- The tool face of a palletizing robot, to ISO 9409-1-125-6-M10: 160 mm across, 80 H7 pilot, six M10 on 125 mm, and a 10 H7 dowel hole on that circle, 30° from a screw.
- Datum: the tool face, z = 0. The reducer's carrier begins at z = 22.
- Carrier: 146 mm across, six M10 threads on 100 mm, in pairs 15° either side of 60°, 180° and 300°.
- A cable tube's collar, 74 mm across and 4 mm thick, lies against the carrier and must be shut in.
- A 50 mm air union passes through the middle.
- A sprung gauge pin needs a mark on the rim at z = 11 and 0°, in line with a tool screw; the dowel hole is at 30°, counted anticlockwise as seen from the carrier.
- Load: 180 kg hanging, and 1,200 N m peak about the axis.
- 300 a year.

The standard fixes the tool side and the reducer fixes the other, so the work lies in fitting two screw circles into 22 mm.

The carrier's screws go in from the tool face, with heads sunk 12 mm so that tools sit flat. The seats leave 5 to 6 mm beside the tool threads but only 1.5 mm to the pilot bore, the part's thinnest wall. That and the often-used threads speak for 42CrMo4 and not aluminium. At 30 kN each, six screws hold 6 x 30 kN x 0.15 x 0.05 m = 1,350 N m by friction, above the peak.

Behind, a 4 mm rim centres the flange on the carrier. A 75 mm recess, 4.15 mm deep, shuts in the tube's collar, and a 60 mm bore passes the union. At 4 mm the recess would have no depth to spare: a collar slightly over 4 mm would hold the flange off the carrier and cost the screws their grip. So it is turned 4.1 to 4.2 mm deep, which takes a collar up to 0.1 mm too thick and still keeps it in. All diameters are turned; then it is drilled, reamed and tapped. The gauge mark is a shallow 8 mm cone in the rim.

The part in build123d (millimetres):

```python
"""Tool flange."""

import math
from collections import namedtuple
from build123d import *

ZEROING = {"A1": 0, "A2": -90, "A3": 90, "A6": 0}  # the pose in which each cartridge's pin finds its mark
Reducer = namedtuple("Reducer", "flange spigot race carrier bore length z0 z1 crank_r crank_d sun case_pcd case_n case_m hub_pcd hub_angles hub_m hollow rated kg inner_pcd", defaults=(0,))
R6 = Reducer(222, 182, 162, 146, 65, 66, 20, 36, 58, 12, 78, 204, 12, 8, 100, (-15, 15), 10, True, 490, 14)
FLANGE_D, FLANGE_T, FLANGE_PCD, FLANGE_PILOT, DOWEL_ANGLE = 160, 22, 125, 80, 30
PITCH = {3: 0.5, 4: 0.7, 5: 0.8, 6: 1, 8: 1.25, 10: 1.5, 12: 1.75, 14: 2, 16: 2, 20: 2.5, 24: 3}
CLEAR = {3: 3.4, 4: 4.5, 5: 5.5, 6: 6.6, 8: 9, 10: 11, 12: 13.5, 14: 15.5, 16: 17.5, 20: 22, 24: 26}
Seat = namedtuple("Seat", "note at d depth core lead fit", defaults=(0, 0, False))  # a bore or spot face; core: what is open already; lead: its chamfer
Flat = namedtuple("Flat", "note at w h depth")
Pocket = namedtuple("Pocket", "note at w h depth")
Groove = namedtuple("Groove", "note at d w depth")
Holes = namedtuple("Holes", "note at spots d depth thread pitch through ream point", defaults=(0, 0, False, False, 140))
FLIP = Rot(180, 0, 0)
POCKET_R = 10


def polar(r, angle, about=(0, 0)):
    return about[0] + r * math.cos(math.radians(angle)), about[1] + r * math.sin(math.radians(angle))


def circle_of(pcd, count, start=None):
    return [polar(pcd / 2, (180 / count if start is None else start) + 360 * k / count) for k in range(count)]


def up(z, at=(0, 0)):
    return Pos(*at, z)


def down(z, at=(0, 0)):
    return Pos(*at, z) * FLIP


def flipped(spots):
    return [(x, -y) for x, y in spots]


def tapped(note, at, spots, m, engaged, pitch=None, through=False):
    pitch = pitch or PITCH[m]
    thread = engaged if through else math.ceil(engaged + 1.5 * pitch)
    return Holes(note, at, spots, m, thread if through else math.ceil(thread + 3 * pitch), thread, pitch, through)


def drilled(note, at, spots, d, depth):
    return Holes(note, at, spots, d, depth, through=True)


def sunk(note, at, spots, d, depth):
    return Holes(note, at, spots, d, depth, point=180)


def reamed(note, at, spots, d, depth, through=False):
    return Holes(note, at, spots, d, depth, through=through, ream=True)


def outline(corners):
    """A face from corners (x, y) or (x, y, radius)."""
    points, edges, ends = [Vector(*c[:2]) for c in corners], [], []
    for k, corner in enumerate(corners):
        p = points[k]
        a, b = (points[k - 1] - p).normalized(), (points[(k + 1) % len(points)] - p).normalized()
        if len(corner) < 3:
            ends.append((p, p))
            continue
        half = math.radians(a.get_angle(b)) / 2
        ends.append((p + a * (corner[2] / math.tan(half)), p + b * (corner[2] / math.tan(half))))
        edges.append(Edge.make_three_point_arc(ends[-1][0], p + (a + b).normalized() * (corner[2] / math.sin(half) - corner[2]), ends[-1][1]))
    edges += [Edge.make_line(ends[k - 1][1], ends[k][0]) for k in range(len(ends)) if (ends[k - 1][1] - ends[k][0]).length > 1e-6]
    return facing_up(edges)


def facing_up(edges):
    face = Face(Wire(edges))
    return face if face.normal_at().Z > 0 else -face


def oblong(w, h, r, at=(0, 0)):
    return outline([(at[0] + i * w / 2, at[1] + j * h / 2, r) for i, j in ((-1, -1), (1, -1), (1, 1), (-1, 1))])


def spun(profile, at=Pos()):
    """A solid of revolution about z from corners (r, z) or (r, z, radius)."""
    return at * Solid.revolve(Plane.XZ * outline(profile), 360, Axis.Z)


def prism(face, z0, z1):
    return Solid.extrude(up(z0) * face, (0, 0, z1 - z0))


def machine(*features):
    """Cuts seats, flats, pockets, grooves and holes into the piece that is being built."""
    cuts = []
    for f in features:
        if isinstance(f, Seat):
            mouth = [(f.d / 2, -f.lead), (f.d / 2 + f.lead, 0)] if f.lead else [(f.d / 2, 0)]
            cuts += [spun([(0, -f.depth), (f.d / 2, -f.depth), *mouth, (0, 0)], f.at)]
        elif isinstance(f, Flat):
            cuts += [f.at * Pos(-f.w / 2, -f.h / 2, -f.depth) * Solid.make_box(f.w, f.h, f.depth)]
        elif isinstance(f, Pocket):
            cuts += [f.at * prism(oblong(f.w, f.h, POCKET_R), -f.depth, 0)]
        elif isinstance(f, Groove):
            cuts += [spun([(f.d / 2, 0), (f.d / 2, -f.depth), (f.d / 2 + f.w, -f.depth), (f.d / 2 + f.w, 0)], f.at)]
        else:
            r = round(f.d - f.pitch, 1) / 2 if f.thread and not f.through else f.d / 2
            tip = 0 if f.through or f.point == 180 else r / math.tan(math.radians(f.point / 2))
            thread = [(r, -f.thread), (f.d / 2, -f.thread)] if r < f.d / 2 else []
            hole = spun([(0, -f.depth - tip), (r, -f.depth), *thread, (f.d / 2, 0), (0, 0)])
            cuts += [f.at * Pos(*spot) * hole for spot in f.spots]
    add(cuts, mode=Mode.SUBTRACT)


ORIGIN = [(0, 0)]


def hub_spots(unit):
    """A row of screws at each post of a carrier, and one more inside the row if the unit has an inner_pcd."""
    in_post = [(unit.hub_pcd, a) for a in unit.hub_angles] + ([(unit.inner_pcd, 0)] if unit.inner_pcd else [])
    return [polar(pcd / 2, post + a) for post in (60, 180, 300) for pcd, a in in_post]


def outward(r, angle, z):
    return Rot(0, 0, angle) * Pos(r, 0, z) * Rot(0, 90, 0)


def zero_mark(at):
    return Holes("zero mark", at, ORIGIN, 8, 0.5, point=118)


A6_MARK = outward(FLANGE_D / 2, -ZEROING["A6"], FLANGE_T / 2)
Turned = namedtuple("Turned", "outer inner", defaults=((),))


def stepped(z, *steps, inside=False, lead=0.8):
    """Corners (r, z) of a row of diameters (d, up to z), with every outer edge chamfered."""
    way, corners = -1 if inside else 1, []
    for k, (d, end) in enumerate(steps):
        def corner(other, at, inward):
            if other and 0 < way * (d - other) < 0.5:
                return [(d / 2, at + 2 * inward)]
            size = lead if other is None else min(lead, way * (d - other) / 4)
            return [(d / 2 - way * size, at), (d / 2, at + inward * size)][::inward] if d and size > 0 else [(d / 2, at)]
        corners += corner(steps[k - 1][0] if k else None, z, 1) + corner(steps[k + 1][0] if k + 1 < len(steps) else None, end, -1)
        z = end
    return corners


def turn(profile):
    inner = profile.inner or [(0, profile.outer[0][1]), (0, profile.outer[-1][1])]
    revolve(Plane.XZ * outline([*profile.outer, *inner[::-1]]), Axis.Z)


COLLAR_ROOM = 4.15  # 4.1 to 4.2, so that the tube's 4 mm collar can't hold the flange off the carrier
FLANGE = Turned(stepped(0, (FLANGE_D, FLANGE_T + 4), lead=1), stepped(0, (FLANGE_PILOT, 8), (60, FLANGE_T - COLLAR_ROOM), (R6.bore + 10, FLANGE_T), (R6.carrier, FLANGE_T + 4), inside=True))
FLANGE_SPOTS, FLANGE_DOWEL = circle_of(FLANGE_PCD, 6, 0), [polar(FLANGE_PCD / 2, DOWEL_ANGLE)]
FLANGE_HOLES = [tapped("tool screws", down(0), FLANGE_SPOTS, 10, FLANGE_T, through=True), reamed("tool dowel H7", down(0), flipped(FLANGE_DOWEL), 10, 11),
                drilled("carrier screws", down(0), hub_spots(R6), CLEAR[10], FLANGE_T), sunk("carrier screw seats", down(0), hub_spots(R6), 17, 12)]

with BuildPart() as flange:
    turn(FLANGE)
    machine(*FLANGE_HOLES, zero_mark(A6_MARK))

result = flange.part
```
